The front bumper of our cleaning robot is a folded steel shell, open towards the rear along both flanks. Trolleys catch those open ends and would bend them. Design the piece that closes and stiffens one; it is used on both sides, 100 a year.

Take heights from the floor and distances inward from the bumper's outer side face. The upright side sheet runs from 50 to 176.5 high. From there a sheet slopes inward at 55° to the level and meets the flat top, whose upper face is at 222, about 33 mm in. All three are 2 mm thick.

Just inboard, a guide roller on the brush deck goes up and down. It comes as near as 68 mm to the side face, and its highest point is 161 above the floor. Leave it at least 10 mm all round. The place is wet and gets knocked.

An open shell end folds because its side, slope and top can move against each other. A flat plate across the end, welded to all three, stops that. I cut it from 2 mm S235, the same as the shell, so that the weld joins equal thicknesses. It needs no bend, and turned round it fits the other flank.

The outer edge follows the shell: upright from 50 high, then up the slope to 222. Along the top it runs 95 mm inward, which ties it well into the flat sheet.

The roller forbids a full plate. Below 174 high only a leg 36 mm wide remains. That leaves about 30 mm beside the roller and 13 above its highest point. The inner corner between leg and top has a 35 mm radius, because a knock on the leg bends the plate hardest there. It is painted with the bumper.

The model, in build123d:

```python
"""Bumper end."""

import math
from build123d import *

UP = (0, 0, 1)
RIGHT = (1, 0, 0)
FORE = (0, 1, 0)
BUMPER_Z = (50, 222)
BUMPER_T = 2
BEVEL_ANGLE = 55
BEVEL_LEG = 52
BEVEL_OUT = BUMPER_T * math.sin(math.radians(BEVEL_ANGLE)) + BEVEL_LEG * math.cos(math.radians(BEVEL_ANGLE))
BEVEL_Z = BUMPER_Z[1] - BUMPER_T * (2 - math.cos(math.radians(BEVEL_ANGLE))) - BEVEL_LEG * math.sin(math.radians(BEVEL_ANGLE))


def outline(*corners):
    """A face through corners (u, v) or (u, v, radius)."""
    edges, runs = [], []
    for before, corner, after in zip(corners[-1:] + corners[:-1], corners, corners[1:] + corners[:1]):
        p, r = Vector(*corner[:2]), sum(corner[2:])
        back, on = (Vector(*before[:2]) - p).normalized(), (Vector(*after[:2]) - p).normalized()
        half = math.radians(back.get_angle(on)) / 2
        runs.append((p + back * r / math.tan(half), p + on * r / math.tan(half)))
        if r:
            edges.append(Edge.make_three_point_arc(runs[-1][0], p + (back + on).normalized() * (r / math.sin(half) - r), runs[-1][1]))
    edges += [Edge.make_line(a[1], b[0]) for a, b in zip(runs, runs[1:] + runs[:1]) if (a[1] - b[0]).length > 1e-6]
    return Face(Wire.combine(edges)[0])


def slab(axis, face, start, end, mode=Mode.ADD):
    """Extrudes a face along an axis; its (u, v) are (y, z), (x, z) or (x, y)."""
    plane, way = {"x": (Plane.YZ.offset(start), RIGHT), "y": (Plane.XZ.offset(-start), FORE), "z": (Plane.XY.offset(start), UP)}[axis]
    extrude(plane * face, end - start, dir=way, mode=mode)


def span(size, middle=0):
    return middle - size / 2, middle + size / 2


low, high = BUMPER_Z
with BuildPart() as end:
    slab("y", outline((0, low), (0, BEVEL_Z + 1, 2), (-BEVEL_OUT - 1, high, 2), (-95, high), (-95, high - 48), (-36, high - 48, 35), (-36, low)), *span(BUMPER_T))

result = end.part
```
